Inside a motorised ball module, one part must hold motor, output bearing and circuit board in line. 60,000 a year.

Heights are from the output spindle's shoulder, positive toward the board.
- Spindle: 8 mm, with a retaining washer at 21.3 mm. It runs in two plastic bushes, 10.2 mm outside, 2.7 mm long, with flanges 13 x 1 mm that take thrust. Leave 0.3 mm of end float.
- Motor: N20, 12 x 10 mm, axis 12.65 mm from the spindle, 12 mm side tangential. Front boss 4 mm, two M1.6 holes 9 mm apart, shaft 9 mm. Its pinion works 0.5 to 3.5 mm below the shoulder.
- Board: underside at 22.1 mm. Three 2.2 x 6.5 mm screws, 17 mm from the axis on the three sides away from the motor, come from below into the housing's 3.9 mm spigots, which pass the board by 0.8 mm.
- Housing: inside radius 25 mm, centred at 13.1 mm, but down to 23.1 mm round its middle, from 4.3 to 22.7 mm. Its lower part, up to 21.9 mm, turns with the spindle.

The spindle tilts with up to 0.56 N m.

Tilt decides the layout: the bushes belong as far apart as the spindle allows. From 21.3 mm I take two 1 mm flanges and 0.3 mm of float, which leaves a tube 19 mm long. The bushes' middles are then 17 mm apart and carry 0.56 / 0.017 = 33 N each. Their seats are 10.12 mm, a light press.

The tube stands on a 1.6 mm deck, 43 mm across, which clears the housing by 0.4 mm at its underside. The motor is screwed to the deck, piloted by its boss, and two cheeks stand 0.4 mm off its sides.

Three posts rise to the board. Each has a recess for the spigot, and a well up which screw and driver pass. Ribs tie the posts to the tube.

All this in one ABS injection moulding keeps the gear centres independent of assembly. It parts on the deck, and everything draws along the axis, so no slide is needed. Tube, posts and ribs meet the deck in 0.7 mm radii.

The part in CadQuery (millimetres):

```python
"""Drive carrier. The origin is the housing's centre, 13.1 mm above the spindle's shoulder; z points to the board, and x to the motor."""

import math
import cadquery as cq

DRAFT = 0.6
LEAN = math.tan(math.radians(DRAFT))
ROOT_R, RIB_R = 0.7, 0.4  # inside corners on the deck: at tube, posts and ribs, and at the motor's cheeks
SCREW_CLEAR = 2.4
SPIGOT_D = 3.9
WELL_D = 7
WELL_BORE = 4.7
WELL_FLOOR = 2.2
DRIVE_MODULE, DRIVE_WHEEL_TEETH, DRIVE_PINION_TEETH = 0.6, 30, 12
MOTOR_X = DRIVE_MODULE * (DRIVE_WHEEL_TEETH + DRIVE_PINION_TEETH) / 2 + 0.05
MOTOR_W = 12
MOTOR_H = 10
MOTOR_SCREWS = 9
DECK_Z, DECK_T, DECK_R, TUBE_TOP = -12, 1.6, 21.5, 7
JOURNAL_D = 10.2
JOURNAL_L = 3
JOURNAL_FLANGE = 13
DRIVE_BOARD_Z = 9
DRIVE_SCREWS = [(0, 17), (-17, 0), (0, -17)]


def turned(*points):
    """A solid of revolution about z, from the (radius, z) points of its half section."""
    return cq.Workplane("XZ").polyline(points).close().revolve(360, (0, 0, 0), (0, 1, 0))


def post(d, start, end, grow=-1):
    """A round boss or core pin, d across at z = start, that narrows (or grows) by the draft toward z = end."""
    return turned((0, start), (d / 2, start), (d / 2 + grow * LEAN * abs(end - start), end), (0, end))


def roots(part, z):
    """The edges round all that stands on a part's flat face at height z."""
    floors = part.faces("|Z").filter(lambda face: abs(face.Center().z - z) < 0.01).vals()
    floor = max(floors, key=lambda face: face.Area())
    return [edge for wire in floor.innerWires() for edge in wire.Edges()]


def well_room(top, depth, spigot=SPIGOT_D):
    """The room in a screw well that ends at z = top: recess for the spigot, hole, and the bore that the screw comes up."""
    floor, r = top - WELL_FLOOR, WELL_BORE / 2
    return turned((0, top), (spigot / 2 + 0.3, top), (spigot / 2 + 0.05, top - 0.3), (spigot / 2 + 0.05, top - 1), (SCREW_CLEAR / 2, top - 1), (SCREW_CLEAR / 2, floor),
                  (r, floor), (r + depth * LEAN, floor - depth), (0, floor - depth))


deck, bore = DECK_Z + DECK_T, JOURNAL_D / 2 - 0.04
carrier = cq.Workplane("XY", origin=(0, 0, DECK_Z)).circle(DECK_R).extrude(DECK_T)
carrier = carrier.union(post(JOURNAL_FLANGE + 0.6, deck, TUBE_TOP))
for x, y in DRIVE_SCREWS:
    carrier = carrier.union(post(WELL_D, DRIVE_BOARD_Z, deck, grow=1).translate((x, y, 0)))

# ribs from the tube to the screw posts
rib_h = 14
ribs = (
    cq.Workplane("XY", origin=(0, 0, deck))
    .polarArray(10, 90, 90, 3, fill=False)
    .rect(8.6, 1.4)
    .extrude(rib_h, taper=DRAFT)
)
carrier = carrier.union(ribs)
# the upright corners between ribs, tube and posts have their centres at half the ribs' height
rib_mid = deck + rib_h / 2
corners = cq.selectors.BoxSelector((-DECK_R, -DECK_R, rib_mid - 0.5), (DECK_R, DECK_R, rib_mid + 0.5))
carrier = carrier.edges(corners).fillet(ROOT_R + 0.1)
carrier = carrier.newObject(roots(carrier, deck)).fillet(ROOT_R)

# the motor settles between the cheeks' root radii
cheeks = (
    cq.Workplane("XY", origin=(0, 0, deck))
    .pushPoints([(MOTOR_X, side * (MOTOR_W / 2 + RIB_R + 0.7)) for side in (1, -1)])
    .rect(MOTOR_H - 2, 1.4)
    .extrude(6, taper=DRAFT)
)
carrier = carrier.union(cheeks)
cheek_roots = [edge for edge in roots(carrier, deck) if edge.Center().x > MOTOR_X - MOTOR_H / 2]
carrier = carrier.newObject(cheek_roots).fillet(RIB_R)

carrier = carrier.cut(
    turned((0, DECK_Z), (bore + 0.3, DECK_Z), (bore, DECK_Z + 0.3), (bore, DECK_Z + JOURNAL_L), (bore - 0.5, DECK_Z + JOURNAL_L),
           (bore - 0.3, TUBE_TOP - JOURNAL_L), (bore, TUBE_TOP - JOURNAL_L), (bore, TUBE_TOP - 0.3), (bore + 0.3, TUBE_TOP), (0, TUBE_TOP))
)
for x, y in DRIVE_SCREWS:
    carrier = carrier.cut(well_room(DRIVE_BOARD_Z, DRIVE_BOARD_Z - DECK_Z).translate((x, y, 0)))

motor_holes = (
    cq.Workplane("XY", origin=(MOTOR_X, 0, DECK_Z))
    .circle(2.05)  # pilot for the N20 motor's boss
    .pushPoints([(0, MOTOR_SCREWS / 2), (0, -MOTOR_SCREWS / 2)])
    .circle(0.95)
    .extrude(DECK_T)
)
carrier = carrier.cut(motor_holes)

result = carrier
```
